Above the doors of a TV cabinet, a rail has to support the front of the top. It runs between two posts 1,300 mm apart. Take x from the middle, y back from the rail's face and z from the underside of the top.

Each post has two 8 mm dowel holes, 14 deep, at y = 10.5 and 34.5, z = -11. Two door stiles come up from below at x = ±344, with 8 mm dowels projecting 13 mm at the same y. The doors start 2.5 mm below the rail, whose underside is at z = -22. Partitions begin at y = 45.

The top is 22 mm of MDF, E about 2,500 MPa, and nothing may show on its upper face. At worst, half of a 50 kg screen (245 N) stands midway between the stiles, and the doors must not touch. Four 2.9 mm catch screws enter 12 mm from below at x = ±30 and ±60, y = 26.1.

Indoor use, 1,500 a year.

Alone, a 45 x 22 mm pine rail (I = 39,900 mm4, E = 10,000 MPa) would sag 245 x 688³ / (48 x 10,000 x 39,900) = 4.2 mm between the stiles, and touch the doors. So it is glued and screwed to the top and they work as one beam. With a 100 mm strip of the top, I rises to about 233,000 mm4 and the sag falls to 0.7 mm.

Four 4 x 40 screws go up through countersunk holes at x = ±200 and ±600. They pass 22 mm of rail and enter the top by 18, so 4 mm of its 22 remains above the tips.

The rail is planed pine, crosscut to 1,300 mm and bored, with no routing. Each end has two 8 mm holes, 18 deep, so the joint can't twist. The stile dowels' holes are 14 mm deep and leave 8 mm above them. Pilots of 2 mm, 12.5 deep, take the catch screws.

CAD program (CadQuery, mm):

```python
"""Upper front rail.

Here y = 0 is the middle of the rail's width and z = 0 its underside: the brief's y less 22.5, and its z plus 22.
"""

import cadquery as cq

WIDTH = 1450
OVERHANG = 25
POST = 50
UPPER_H = 22
RAIL_W = 45  # front to back
CUPBOARD_W, STILE_W = 660, 28
SIDE_X = WIDTH / 2 - OVERHANG
BAY_X = SIDE_X - POST
STILE_X = (CUPBOARD_W + STILE_W) / 2
DOOR_T = 18
CATCH_X = 45
CATCH_W = 13
CATCH_EAR = 3
CATCH_SLOTS = 30
POLE_OUT = 0.8
STRIKE_T = 1.2
BLOCK_T = 10
CATCH_Y = DOOR_T + STRIKE_T
CATCH_SCREW_Y = CATCH_Y + (CATCH_W + POLE_OUT) / 2
CATCH_SCREW_XS = [s * CATCH_X + k * CATCH_SLOTS / 2 for s in (1, -1) for k in (1, -1)]
DOWEL_L, FRAME_DOWEL, PANEL_DOWEL = 30, 8, 6
IN_FACE = {FRAME_DOWEL: 13, PANEL_DOWEL: 10}  # the rest goes into an end or edge
RAIL_DOWELS = (-12, 12)  # from the middle of a rail
CASE_SCREW = (4, 40)
CATCH_SCREW = (2.9, 25)
CLEAR = {4: 4.5, 3.5: 3.9, 3: 3.4, 2.9: 3.4}
PILOT = {4: 2.8, 3.5: 2.5, 3: 2, 2.9: 2}
TOP_SCREW_XS = (-600, -200, 200, 600)
SIDES = (1, -1)

rail = cq.Workplane("XY").box(2 * BAY_X, RAIL_W, UPPER_H, centered=(True, True, False))

# end dowels
for s in SIDES:
    rail = (
        rail.copyWorkplane(cq.Workplane("YZ", origin=(s * BAY_X, 0, UPPER_H / 2)))
        .pushPoints([(k, 0) for k in RAIL_DOWELS])
        .circle(FRAME_DOWEL / 2)
        .cutBlind(-s * (DOWEL_L - IN_FACE[FRAME_DOWEL] + 1))
    )

# stile dowels and catch screw pilots, from below
rail = (
    rail.copyWorkplane(cq.Workplane("XY"))
    .pushPoints([(s * STILE_X, k) for s in SIDES for k in RAIL_DOWELS])
    .circle(FRAME_DOWEL / 2)
    .cutBlind(IN_FACE[FRAME_DOWEL] + 1)
    .pushPoints([(x, CATCH_SCREW_Y - RAIL_W / 2) for x in CATCH_SCREW_XS])
    .circle(PILOT[CATCH_SCREW[0]] / 2)
    .cutBlind(CATCH_SCREW[1] - (CATCH_EAR + BLOCK_T) + 0.5)
)

# countersunk screws up into the top
rail = (
    rail.faces("<Z")
    .workplane(origin=(0, 0, 0))
    .pushPoints([(x, 0) for x in TOP_SCREW_XS])
    .cskHole(CLEAR[CASE_SCREW[0]], 2 * CASE_SCREW[0], 90)
)

result = rail
```
